- Free reed for the low bass note of a toy accordion: G3, 196 Hz, sounding when the bellows are pulled.
- Lies on the chamber side of a 1.9 mm reed plate, over a slot 3.1 mm wide. Datum: the slot's end nearest the fixing. The slot is cut to the reed's length, 40 mm at most.
- Held by one 1.5 mm rivet, 2.8 mm behind the datum.
- Room on the plate behind the datum: 7.5 mm long, 4 mm to each side of the slot's middle. The chamber is 7.95 mm deep.
- Air at 0.3 to 1 kPa plays it; 1.5 kPa must not press it shut.
- Yearly need: 100,000, each finally tuned by hand.

At 196 Hz a flat 0.25 mm blade of phosphor bronze would be about 27 mm long. I leave weight at the tip instead: the blade grows from 0.2 mm at the root to 0.44 mm at the end and is 22.9 mm long. The shorter slot also leaks less round its edge.

The tongue is blanked from strip, its tip set up, and the blade ground. The heel keeps 0.46 mm, so that the rivet clamps something stiffer than the root. It is 6 mm wide, with 1 mm radii where the blade begins.

The blade is 3 mm wide, which leaves 0.05 mm a side. The 1.6 mm rivet hole lets it be centred before riveting.

The tip stands 0.66 mm clear. At 1.5 kPa a flat 0.2 mm blade would bend 0.70 mm and close; the thickening cuts that to an estimated 0.4 mm.

The model, in OpenSCAD:

```openscad
// Tongue G3.

$fn = 96;

HZ = [
    ["C3", 131], ["G3", 196], ["B3", 247], ["C4", 262], ["D4", 294], ["E4", 330],
    ["F4", 349], ["G4", 392], ["A4", 440], ["B4", 494], ["C5", 523], ["D5", 587],
    ["E5", 659], ["F5", 698], ["G5", 784], ["A5", 880], ["B5", 988]
];
TONGUE_W = 3;
PROFILES = [[250, 0.2, 0.44, 102500], [500, 0.25, 0.25, 139000], [1000, 0.3, 0.15, 181000]];
// a tip stands clear by LEAST_SET + (SET_HZ / Hz) squared, more than 1.5 kPa bends it
LEAST_SET = 0.15;
SET_HZ = 140;
HEEL_W = 6;
HEEL_L = 6;
HEEL_T = 0.46;
HEEL_R = 1;
HEEL_CORNER_R = 0.4;
RUN_OUT = 0.5;
RIVET_HOLE = 1.6;
RIVET_BACK = 2.8;
eps = 0.01;

function hz(note) = HZ[search([note], HZ)[0]][1];

// Length of a tongue, its thickness at root and tip, and the gap under its tip.
function blade(note) =
    let (
        f = hz(note),
        row = [for (p = PROFILES) if (f < p[0]) p][0]
    )
    [round(100 * sqrt(row[3] / f)) / 100, row[1], row[2], LEAST_SET + pow(SET_HZ / f, 2)];

// Rounds the inner corners of a 2D shape.
module fillet_inner(r) {
    offset(r = -r) offset(delta = r) children();
}

module tongue_outline(note) {
    length = blade(note)[0];
    difference() {
        fillet_inner(HEEL_R) {
            translate([-HEEL_W / 2, HEEL_R])
                offset(r = HEEL_CORNER_R) offset(delta = -HEEL_CORNER_R)
                    square([HEEL_W, HEEL_L - HEEL_R]);
            // the strip runs on into the heel
            translate([-TONGUE_W / 2, -length - eps])
                square([TONGUE_W, length + 2 * HEEL_R + eps]);
        }
        translate([0, RIVET_BACK]) circle(d = RIVET_HOLE);
    }
}

// A ground blade on a thick heel, set up a little so that it starts. Each is centred in its slot as it is riveted.
module make_tongue(note) {
    b = blade(note);
    length = b[0];
    root = b[1];
    tip = b[2];
    gap = b[3];
    intersection() {
        rotate([90, 0, 90])
            linear_extrude(HEEL_W + 2 * eps, center = true)
                fillet_inner(HEEL_R)
                    polygon([
                        [HEEL_L + eps, 0], [HEEL_L + eps, HEEL_T], [RUN_OUT, HEEL_T], [0, root],
                        [-length, gap + tip], [-length, gap], [0, 0]
                    ]);
        translate([0, 0, -eps])
            linear_extrude(HEEL_W + eps)
                tongue_outline(note);
    }
}

make_tongue("G3");
```
